Design the housing between a robot's forearm gearbox and the lid that carries its drive shafts. It also holds the grease for the gears inside. The datum is the gearbox's face; distances run rearward from it.

- Gearbox: 100 mm pilot, 13 mm long, flange 122 mm across, sixteen M4 screws on a 112 mm circle, the first 11.25° from the horizontal.
- Gears: two pinions turn 39 mm either side of the axis, from 23 to 57 mm. Their teeth are 33 mm across and 14 mm long; the rest is hub, 18 mm across at most. Seen from the lid, the teeth lie from 24 to 38 mm on the left and from 42 to 56 mm on the right.
- Lid: its face lies at 90 mm, with a 114 mm spigot 10 mm long that carries an O-ring. Sixteen M5 screws on a 124 mm circle, four in each quadrant at 17, 33, 49 and 65° from the horizontal, come through it from the arm. Two M4 screws, at the top and bottom of the same circle, hold the lid before that, and a 4 mm pin on that circle, at the right seen from the lid, sets the angle.

The forearm and tool load it with up to 500 N m of bending in an emergency stop. It is part of what the arm must lift. 800 pieces a year; grease must be renewable.

The pinions reach 39 + 16.5 = 55.5 mm from the axis. The lid's 114 mm bore clears them by 1.5 mm, so I carry it straight on to 22 mm from the front face. There it steps down to the gearbox's 100 mm seat.

The part is a short ring that the arm has to lift, so it is aluminium A356. It is sand cast upright with a core in its bore, then milled from both ends. The outside widens from about 124 to 134 mm toward the lid, because the M5 threads on 124 mm need metal on both sides.

The thinnest wall is about 6 mm, at the front of the large bore. At 500 N m the bending stress there is about 7 MPa, so the threads set the size, not the load.

Two M14 plugs open into the gear room, one below and one at the side. Grease is pumped in at the bottom until it comes out at the side. The plugs are 12 mm long and seat 63 mm from the axis, so they reach in to 51 mm. The one at the side sits on the right, 31 mm from the front face, over that pinion's hub. The hub reaches 39 + 9 = 48 mm, which leaves 3 mm.

The model, in CadQuery:

```python
"""Gear housing. x runs rearward along the axis, and the gearbox's face, the brief's datum, lies at x = 443; z is up, and +y is the right side seen from the lid."""

import math
import cadquery as cq

PITCH = {4: 0.7, 5: 0.8, 14: 1.5}  # M14 is a fine thread, for plugs
STOCK = 3  # on the machined faces of castings
WIDE = 0.03  # on seats over 100, which are milled, being too large for the boring head
RUN_OUT = 3  # pitches of drilled hole under a thread

ROLL_SEAT = 443
LID_X = 533
PILOT_D = 100
GEAR_HOUSING_BORE = 114
GEAR_HOUSING = [(46.5, ROLL_SEAT - STOCK), (62, ROLL_SEAT - STOCK), (67, LID_X + STOCK), (55, LID_X + STOCK), (52, ROLL_SEAT + 19), (47.5, ROLL_SEAT + 18)]  # radius, x
WRIST_SCREWS = [
    (sy * 62 * math.cos(math.radians(a)), sz * 62 * math.sin(math.radians(a)))
    for sy in (1, -1) for sz in (1, -1) for a in (17, 33, 49, 65)
]
WRIST_DOWEL = [(62, 0)]

LID = cq.Workplane("YZ", origin=(LID_X, 0, 0))
REDUCER_4 = cq.Workplane(cq.Plane((ROLL_SEAT, 0, 0), (0, 1, 0), (-1, 0, 0)))
GEAR_PLUGS = [  # the pinions share the gearbox's grease: it is pumped in below until it comes out at the side
    cq.Workplane(cq.Plane((482, 0, -63), (1, 0, 0), (0, 0, -1))),
    cq.Workplane(cq.Plane((474, 63, 0), (1, 0, 0), (0, 1, 0))),
]


def stepped_hole(d, depth, low_d, end):
    """A hole of diameter d, with the drilled hole and its point below it."""
    r, low = d / 2, low_d / 2
    tip = end + low * math.tan(math.radians(20))
    return (
        cq.Workplane("XZ")
        .polyline([(0, -tip), (low, -end), (low, -depth), (r, -depth), (r, 0), (0, 0)])
        .close()
        .revolve(360, (0, 0, 0), (0, 1, 0))
        .val()
    )


def tapped(d, depth):
    return stepped_hole(d, depth, d - PITCH[d], depth + RUN_OUT * PITCH[d])


def reamed(d, depth):
    return stepped_hole(d, depth, d - 0.2, depth + 1)


def at_each(spots, tool):
    return spots.eachpoint(lambda loc: tool.moved(loc), True)


# casting
housing = (
    cq.Workplane("XY")
    .polyline([(x, r) for r, x in GEAR_HOUSING])
    .close()
    .revolve(360, (0, 0, 0), (1, 0, 0))
    .edges("%CIRCLE")
    .edges(cq.selectors.RadiusNthSelector(2))
    .fillet(3)
)

# faces and bores
housing = (
    housing
    .cut(LID.circle(146 / 2).extrude(STOCK + 1))
    .cut(LID.circle((GEAR_HOUSING_BORE + WIDE) / 2).extrude(-68))
    .faces(">X").edges(cq.selectors.RadiusNthSelector(0)).chamfer(1)
    .cut(REDUCER_4.circle(130 / 2).extrude(STOCK + 1))
    .cut(REDUCER_4.circle(PILOT_D / 2).extrude(-20))
    .faces("<X").edges(cq.selectors.RadiusNthSelector(0)).chamfer(0.5)
)

# holes
for plug in GEAR_PLUGS:
    housing = housing.cut(plug.circle(20 / 2).extrude(2 + 1)).cut(at_each(plug.pushPoints([(0, 0)]), tapped(14, 10)))

housing = (
    housing
    .cut(at_each(LID.pushPoints(WRIST_SCREWS), tapped(5, 12)))
    .cut(at_each(LID.polarArray(124 / 2, 90, 360, 2), tapped(4, 10)))
    .cut(at_each(LID.pushPoints(WRIST_DOWEL), reamed(4, 7)))
    .cut(at_each(REDUCER_4.polarArray(112 / 2, 11.25, 360, 16), tapped(4, 13)))
)

result = housing
```
